Rain and dust must stay out round a cable door of an outdoor substation. The door is a folded sheet pan, 880 × 874 mm, and all positions are from its centre. When it is shut, its inner face stands 15 mm off the frame. A steel rim 10 mm high and 6 mm wide stands on the frame; its middle line measures 838 × 832 mm, with 12 mm inside corner radii. The door may hang up to 4 mm out of place. A single hand-turned latch draws it shut, so the seal must yield easily. On the door's inner face, the band from 2 to 35 mm inside the edge is free. 40 a year.

The gap between rim and door is 15 − 10 = 5 mm. Foam 8 mm thick is squeezed by 3 there, enough to follow an uneven sheet while one latch can still shut it. Solid rubber squeezed as far would need much more force. The sponge has closed cells, so it doesn't soak up water.

The band is 16 wide and centred on the rim, so 5 mm remain on either side of the 6 mm edge, more than the door's 4 mm error. It runs from 13 to 29 mm inside the door's edge, within the free band. The corners follow the rim, with radii of 23 outside and 7 inside.

It is cut as one closed frame and glued on. Strips would waste less foam but leave joints that can leak.

The model, in FreeCAD:

```python
"""Upper door seal."""

import FreeCAD as App
import Part
from FreeCAD import Vector

LENGTH = 3660
ROOM = 2600  # the transformer's share of the length
BAY_MID = (ROOM + LENGTH) / 2
UPPER_DOOR = (880, 874, BAY_MID, 1992)
DOOR_SEAL_W, DOOR_SEAL_T = 16, 8  # the shut door squeezes it by 3 against the rim
RIM_IN = 21
RIM_T = 6
RIM_BEND = 12
door = UPPER_DOOR


def rounded_block(length, width, radius):
    block = Part.makeBox(length, width, DOOR_SEAL_T, Vector(-length / 2, -width / 2, -DOOR_SEAL_T))
    upright = [e for e in block.Edges if e.BoundBox.ZLength > DOOR_SEAL_T / 2]
    return block.makeFillet(radius, upright)


width, height = (size - 2 * RIM_IN for size in door[:2])
outer, inner = (
    rounded_block(width + grown, height + grown, RIM_BEND + (RIM_T + grown) / 2)
    for grown in (DOOR_SEAL_W, -DOOR_SEAL_W)
)

result = outer.cut(inner)
Part.show(result)
```
